When a large robot joint overruns its range, a fixed nose has to be caught by a loose piece that passes the blow to two rubber-like blocks in the moving link. Design that loose piece. Datum is the joint's axis and the link's face.

The link has a curved pocket, 14 mm deep, between radius 43 and 61 mm. In it the blocks, 11 mm wide and 20 mm long, stand with their middles 26 mm along the arc to each side of the piece's own middle, at radius 51.4 mm. The nose is 8° wide with radial sides, lies between radius 45.3 and 57.5 mm, and rises to 0.5 mm from the link's face out of a ring 6 mm from it. Contact must come when the two middles are 9° apart. The reducer's rim has a radius of 45 mm. A hit gives 3.9 kN and moves the piece 7 mm. Each arm takes two, so 200 a year.

The piece is a curved slider with a tooth. Both are milled as one from 7075-T6 bar, whose hard faces bruise less under repeated blows.

The slider fills the pocket's 14 mm depth and is 17.6 mm wide, which leaves 0.2 mm to each wall so that it can travel 7 mm without binding. Its ends are cut flat and square to the blocks, about 16 mm from the middle, so they press evenly; the blocks are bonded on there.

The tooth is 10° wide: half of it and half of the nose make up the 9° at contact. Its sides are radial like the nose's, so they meet flat. It reaches 5.2 mm out of the pocket, 0.8 mm short of the ring, and starts at radius 46 mm, 1 mm clear of the reducer. With the force 2.9 mm from its root, the tooth bends with 3,900 × 2.9 / 155 = 73 MPa, far below yield.

The model, in build123d:

```python
"""Stop dog 25."""

import math
from typing import NamedTuple
from build123d import *

CORNER = 6.5  # inside corners of milled pieces


def polar(radius, angle, z=0):
    return Vector(radius * math.cos(math.radians(angle)), radius * math.sin(math.radians(angle)), z)


def spaced(count, start=0):
    return [start + k * 360 / count for k in range(count)]


def sector(inner, outer, middle, half):
    """A part of a ring, that many degrees to each side of its middle."""
    with BuildSketch() as sketch:
        Circle(outer)
        if inner:
            Circle(inner, mode=Mode.SUBTRACT)
        Polygon((0, 0), *[tuple(polar(2 * outer, middle + way * half))[:2] for way in (-1, 0, 1)], align=None, mode=Mode.INTERSECT)
    return sketch.sketch


class Gear(NamedTuple):
    size: int
    flange_d: float
    flange_t: float
    pcd: float
    screws: int
    m: int
    body_d: float
    depth: float
    out_z: float
    length: float
    bore: float
    shaft_d: float
    out_d: float
    out_pcd: float
    out_screws: int
    out_m: int
    in_d: float
    in_pcd: float
    rated: float
    peak: float
    grams: tuple  # housing, output, input shaft
    series: str

    out_angles = property(lambda self: spaced(self.out_screws, 180 / self.out_screws))


class Motor(NamedTuple):
    d: float
    stack: float
    length: float
    gap_d: float
    bore: float
    rim: float
    torque: float
    grams: tuple  # stack, windings, rotor, brake, bearing
    bearing: tuple  # bore, outside
    shaft_bore: float
    brake_torque: float


GEARS = {25: Gear(25, 115, 9, 102, 12, 4, 90, 27.5, 21, 55.5, 29, 35, 76, 57, 12, 4, 42, 35.5, 87, 157, (1428, 420, 200), "high-torque series"),
         20: Gear(20, 95, 8, 84, 12, 3, 74, 25.5, 19, 51.5, 21, 26, 62, 46, 8, 4, 34, 27.5, 52, 82, (938, 276, 120), "high-torque series"),
         17: Gear(17, 84, 7, 74, 12, 3, 64, 28.5, 20, 56.5, 19, 24, 54, 40, 12, 3, 32, 25.5, 24, 54, (680, 200, 120), "standard series"),
         14: Gear(14, 74, 7, 64, 8, 3, 54, 26, 19, 52.5, 14, 18, 46, 40, 8, 3, 27, 20.5, 7.8, 28, (483, 142, 74), "wide output flange")}
MOTORS = {85: Motor(85, 13, 24, 63, 51, 2.2, 1.4, (164, 168, 120, 290, 52), (50, 65), 46, 1.5),  # the two smaller rotors are ordered with a wider bore than stock, for the screws inside the shaft
          70: Motor(70, 10, 20, 51, 42, 2, 0.75, (89, 103, 62, 200, 33), (40, 52), 35, 0.8),
          60: Motor(60, 10, 19, 43, 36, 1.8, 0.5, (66, 68, 46, 140, 29), (35, 47), 31.5, 0.3)}
HOUSING_WALL = 5
REAR_FLANGE_T = 7
BRAKE_L = 12
REGISTER = 2
BOARD_T = 1.6
STANDOFF_L = 8
TUBE_STEP = 1
RING_GAP = 1.4
STOP_GAP = 0.5
TOOTH = 10
DOG_W = 18
DOG_DEPTH = 14
DOG_PLAY = 0.2
TOOTH_CLEAR = 0.8
STOP_SPRING = (11, 20)
STOP_SPRING_AT = 26
LEAD_H = 2.4  # of an incoming lead's middle over the board


class Drive(NamedTuple):
    gear: Gear
    motor: Motor
    collar: float  # length of the housing's flange
    collar_d: float
    mount_m: int
    web: float  # of the link under the output screws
    tube: tuple  # outside and bore of the cable tube
    pin: tuple = ()  # diameter and length of a small joint's stop pin
    stop_screws: int = 0  # how many of the reducer's screws hold the stop block

    housing_d = property(lambda self: self.motor.d + 2 * HOUSING_WALL)
    mount_pcd = property(lambda self: self.housing_d + self.mount_m + 5)
    rear_pcd = property(lambda self: self.motor.d + HOUSING_WALL)
    tube_end = property(lambda self: self.tube[0] - TUBE_STEP)
    stop_at = property(lambda self: 180 + 180 / self.gear.screws)  # between two of the reducer's screws
    stop_room = property(lambda self: self.gear.out_z - REGISTER - self.gear.flange_t - STOP_GAP)
    dog_r = property(lambda self: self.gear.pcd / 2 + 1)
    pin_out = property(lambda self: self.stop_room - self.gear.m)  # it passes over the screw heads
    pin_depth = property(lambda self: self.pin[1] - self.pin_out)
    input_z = property(lambda self: self.gear.out_z + 1 - self.gear.length)
    stack_z = property(lambda self: -self.gear.depth - 2 - (self.motor.length - self.motor.stack) / 2)
    end_z = property(lambda self: -self.gear.depth - 2 - self.motor.length - 3)
    brake_z = property(lambda self: self.end_z - REAR_FLANGE_T)
    back_z = property(lambda self: self.brake_z - BRAKE_L)
    board_z = property(lambda self: self.back_z - STANDOFF_L)
    ring_z = property(lambda self: self.board_z + RING_GAP)
    lead_z = property(lambda self: self.board_z - BOARD_T - LEAD_H)


SIZES = {25: Drive(GEARS[25], MOTORS[85], 20, 116, 5, 8.5, (17, 14)), 20: Drive(GEARS[20], MOTORS[70], 16, 98, 4, 8.5, (17, 14)),
         17: Drive(GEARS[17], MOTORS[60], 15, 88, 4, 8, (17, 14), (5, 16), 4), 14: Drive(GEARS[14], MOTORS[60], 15, 88, 4, 6, (12, 9), (4, 12), 4)}


def spring_seats(drive):
    return [Rot(0, 0, way * math.degrees(STOP_SPRING_AT / drive.dog_r)) * Pos(drive.dog_r - 0.6, 0) for way in (1, -1)]


def dog_outline(drive, past, play, corner):
    """An arc whose ends lie square to the blocks, that far past their middles."""
    with BuildSketch() as outline:
        add(sector(drive.dog_r - DOG_W / 2 + play, drive.dog_r + DOG_W / 2 - play, 0, 60))
        with Locations(*[seat * Pos(0, way * (past + 30)) for way, seat in zip((1, -1), spring_seats(drive))]):
            Rectangle(40, 60, mode=Mode.SUBTRACT)
    return round_corners(outline.sketch, 0, corner)


def round_corners(sketch, inside=CORNER, outside=3):
    """The sketch with its corners rounded: the inside ones for the cutter."""
    face = sketch.face()
    for hollow, radius in ((True, inside), (False, outside)):
        share = {v: sum(face.is_inside(Vector(v) + polar(0.2, a)) for a in spaced(36, 3)) for v in face.vertices()}
        corners = [v for v, n in share.items() if (n > 19 if hollow else n < 17)]
        face = face.fillet_2d(radius, corners) if corners and radius else face
    return face


drive = SIZES[25]

with BuildPart() as dog:
    extrude(dog_outline(drive, -STOP_SPRING[1] / 2, DOG_PLAY, 1), DOG_DEPTH, (0, 0, 1))
    extrude(sector(drive.gear.body_d / 2 + TOOTH_CLEAR + DOG_PLAY, drive.gear.flange_d / 2, 0, TOOTH / 2), drive.pin_out + STOP_GAP - TOOTH_CLEAR, (0, 0, -1))

result = dog.part
```
